Each of a gripper's four feet needs a threaded anchor, 96 in a year. It is welded from below into a 17 mm hole in a square tube with a 2 mm wall, a flat face 20 mm wide and 21 mm of height inside. The tube's underside must stand 2 mm above the press adapter. An M8 cap screw comes up from the adapter, up to grade 12.9 and fully tightened, which means about 31 kN. Some screws are ringed by a hollow dowel, 10 mm in diameter and 3.5 mm proud, that must locate the gripper closely. Welding leaves the feet slightly out of level with one another.

If the screw clamped the thin tube, it would crush it. This boss takes the thread itself, so the clamp force closes between boss and adapter.

It is turned from S235: a spigot of 16.9 mm for the hole, and a flange 20 mm across and 2 mm thick, which sets the gap and fits the tube's flat. The dowel seat is 10 H7 and 4 mm deep. The wall round it has π/4 x (16.9² - 10²) = 146 mm², so 31 kN gives 213 MPa, under the 225 MPa yield of S235 bar over 16 mm thick. A 16 mm spigot would reach 253 MPa.

The boss is 18 mm long, which leaves 14 mm of M8 thread. The sole is turned with stock on it. Facing, boring and tapping wait until all four are welded in, and one set-up then brings them to one plane.

The model, in CadQuery:

```python
"""Foot boss. Its sole lies on z = 0, and its spigot stands up into the tube."""

import cadquery as cq

SOLE, BOSS_FLANGE = 2, 20  # their flanges, faced to one plane after welding
BOSS_HOLE, BOSS_PLAY, BOSS_LEN, BOSS_THREAD = 17, 0.1, 18, 8  # M8, for cap screws up to grade 12.9
DOWEL_D, DOWEL_DEEP = 10, 4  # H7, for a hollow dowel 10 x 8.4 round the bolt; the adapter has two, set diagonally
PIN_CHAMFER = 0.4
LEAD_IN = 0.3  # at the mouths of reamed holes

boss = (
    cq.Workplane("XY")
    .circle((BOSS_HOLE - BOSS_PLAY) / 2)
    .extrude(BOSS_LEN)
    .faces(">Z")
    .edges()
    .chamfer(PIN_CHAMFER)
    .union(cq.Workplane("XY").circle(BOSS_FLANGE / 2).extrude(SOLE))
    .faces("<Z")
    .workplane()
    .hole(BOSS_THREAD)
    .faces("<Z")
    .workplane()
    .cskHole(DOWEL_D, DOWEL_D + 2 * LEAD_IN, 90, DOWEL_DEEP)
)

result = boss
```
